This lever carries a breaker's handle and stretches the two main springs; it must also keep the handle from OFF while a contact is welded. From its pivot (y toward supply, z outward), it rocks 15.5° each way on 4 mm studs between frame sides 25.6 mm apart, and stops on 4 mm pins at (14.5, 20.9) for ON and (-11, 8.4) for reset. Upright, it holds the handle on a seat at z 31 with one 2.9 mm screw, a 3 mm reset pin at (-8, 22), and springs of 1.5 mm wire, 76 N each, 7 mm either side of the middle at about z 30. The crossbar's axis is at (-4.5, -17); with contacts shut, its two cams of 10 mm radius, 4.6 to 12.5 mm from the middle, must block the yoke 9.5° toward OFF against 40 N at 56.5 mm radius. We make 200,000 breakers a year, with one yoke each.

Blocking a hand at a welded contact is the hardest task, and two heels on the legs do it. Their tips lie 13.3 mm from the pivot, so 40 N at the handle becomes 40 × 56.5 / 13.3 = 170 N, or 85 N a heel. At the block they move straight at the crossbar's axis, so the push does not turn the crossbar.

Where a heel leaves the leg it is about 5 mm deep: 85 × 7 / (1.5 × 5² / 6) = 95 MPa. S355 leaves a factor of 3.7 for a rougher hand.

The yoke is a U of 1.5 mm strip from a progressive die, 25.2 mm wide outside, which leaves 0.2 mm to the frame on each side. The straight edges of the legs serve as stop faces, so the strip needs no lugs for them.

Each spring hooks round a 2.6 mm web between two holes in the bridge. A wing on the load side of each leg carries the reset pin.

The part in build123d (millimetres):

```python
"""Handle yoke."""

from math import acos, asin, atan2, degrees
from build123d import *

SIDES = (-1, 1)
DRAFT = 0.6
BAR = Vector(-9.5, 13)
YOKE = Vector(-5, 30)
HANDLE_BLOCKED = 9.5
HOLE = 3.1
STUD_D = 4
YOKE_T = 1.5
YOKE_X = 11.1
FRAME_X = 12.8
YOKE_R = 31
YOKE_HALF = 6.4
BRIDGE_HALF = 7.5
YOKE_BEND = 1.2
RESET_PIN, HOOK_Y, CAM_R, HEEL_R = Vector(-8, 22), 1.2, 10, 1.5
SPRING_X = 7.05


def turned(point, angle, about=Vector()):
    return about + (Vector(point) - about).rotate(Axis.Z, angle)


def polar(radius, angle):
    return turned((radius, 0), angle)


def heading(way):
    return degrees(atan2(way.Y, way.X))


HEEL_WAY = polar(1, heading(YOKE - BAR) + degrees(acos((CAM_R + HEEL_R) / (YOKE - BAR).length)))
ADD, CUT, COMMON = Mode.ADD, Mode.SUBTRACT, Mode.INTERSECT


def outline(*corners):
    """A polygon; a third number rounds that corner."""
    with BuildSketch(mode=Mode.PRIVATE) as sketch:
        points = [tuple(c)[:2] for c in corners]
        area = sum(a[0] * b[1] - a[1] * b[0] for a, b in zip(points, points[1:] + points[:1]))
        Polygon(points if area > 0 else points[::-1], align=None)
        for x, y, *radius in corners:
            if any(radius):
                fillet(sketch.vertices().sort_by_distance((x, y, 0))[0], radius[0])
    return sketch.sketch


def prism(shape, start, end, mode=ADD, plane=Plane.XY, taper=DRAFT):
    """Extrudes a flat shape from one level to another; it narrows by the draft on the way."""
    with BuildPart(mode=Mode.PRIVATE) as feature:
        extrude(shape, end - start)
        if taper:
            draft(feature.faces().filter_by(Plane.XY, reverse=True), Plane.XY, taper if end > start else -taper)
    add(plane.offset(start) * feature.part, mode=mode)


def across(shape, start, end, mode=ADD):
    """A side view (y, z), extruded straight across the poles."""
    prism(shape, start, end, mode, Plane.YZ, 0)


def rect(xs, ys, r=0):
    return outline((xs[0], ys[0], r), (xs[1], ys[0], r), (xs[1], ys[1], r), (xs[0], ys[1], r))


def disc(d, centre=(0, 0)):
    with BuildSketch(mode=Mode.PRIVATE) as sketch:
        with Locations(centre):
            Circle(d / 2)
    return sketch.sketch


def hole(d, start, end, centre=(0, 0), plane=Plane.XY):
    prism(disc(d, centre), start, end, CUT, plane, 0)


def about(centre, width):
    return centre - width / 2, centre + width / 2


def ribbon(path, t, width, plane=Plane.YZ):
    """Strip of thickness t, bent along its middle line."""
    section = Plane(path @ 0, x_dir=(0, 0, 1), z_dir=path % 0) * rect(about(0, width), about(0, t))
    sweep(plane * section, plane * path)


def channel(inner, t, radius, web, ends):
    """Middle line of a U."""
    x = inner + t / 2
    with BuildLine(mode=Mode.PRIVATE) as path:
        FilletPolyline((-x, ends), (-x, web), (x, web), (x, ends), radius=radius + t / 2)
    return path.wire()


YOKE_PATH = channel(YOKE_X, YOKE_T, YOKE_BEND, YOKE_R - YOKE_T / 2, -10)


def hull(*discs):
    with BuildSketch(mode=Mode.PRIVATE) as sketch:
        for centre, radius in discs:
            add(disc(2 * radius, centre))
        for (a, ra), (b, rb) in zip(discs, discs[1:] + discs[:1]):
            normal = polar(1, heading(b - a) - 90 + degrees(asin((ra - rb) / (b - a).length)))
            add(outline(a, a + normal * ra, b + normal * rb, b))
        if len(discs) > 2:
            add(outline(*[centre for centre, _ in discs]))
    return sketch.sketch


wing, eye = RESET_PIN + (-3.3, 3.2), YOKE_HALF - 0.1
leg = outline((YOKE_HALF, -YOKE_HALF, eye), (YOKE_HALF, wing.Y, 1), (BRIDGE_HALF, wing.Y + 2, 1), (BRIDGE_HALF, 35),
              (-BRIDGE_HALF, 35), (-BRIDGE_HALF, wing.Y, 0.5), (wing.X, wing.Y, 3), (wing.X, wing.Y - 5.7, 3),
              (-YOKE_HALF, 14.5, 2), (-YOKE_HALF, -YOKE_HALF, eye))
tip, root = (turned(point, -HANDLE_BLOCKED) for point in (BAR + HEEL_WAY * (CAM_R + HEEL_R) - YOKE, HEEL_WAY * 2.5))
with BuildPart() as yoke:
    ribbon(YOKE_PATH, YOKE_T, 100, Plane.XZ)
    across(leg + hull((tip, HEEL_R), (root, 3.5)), -FRAME_X, FRAME_X, COMMON)
    across(disc(STUD_D + 0.1), -FRAME_X, FRAME_X, CUT)
    across(disc(HOLE, RESET_PIN), -FRAME_X, FRAME_X, CUT)
    hole(HOLE, 20, 35)
    for x in SIDES:  # each spring hooks round the web between two holes
        for y in SIDES:
            hole(2.6, 20, 35, (x * (SPRING_X - 0.35), HOOK_Y + y * 2.6))

result = yoke.part
```
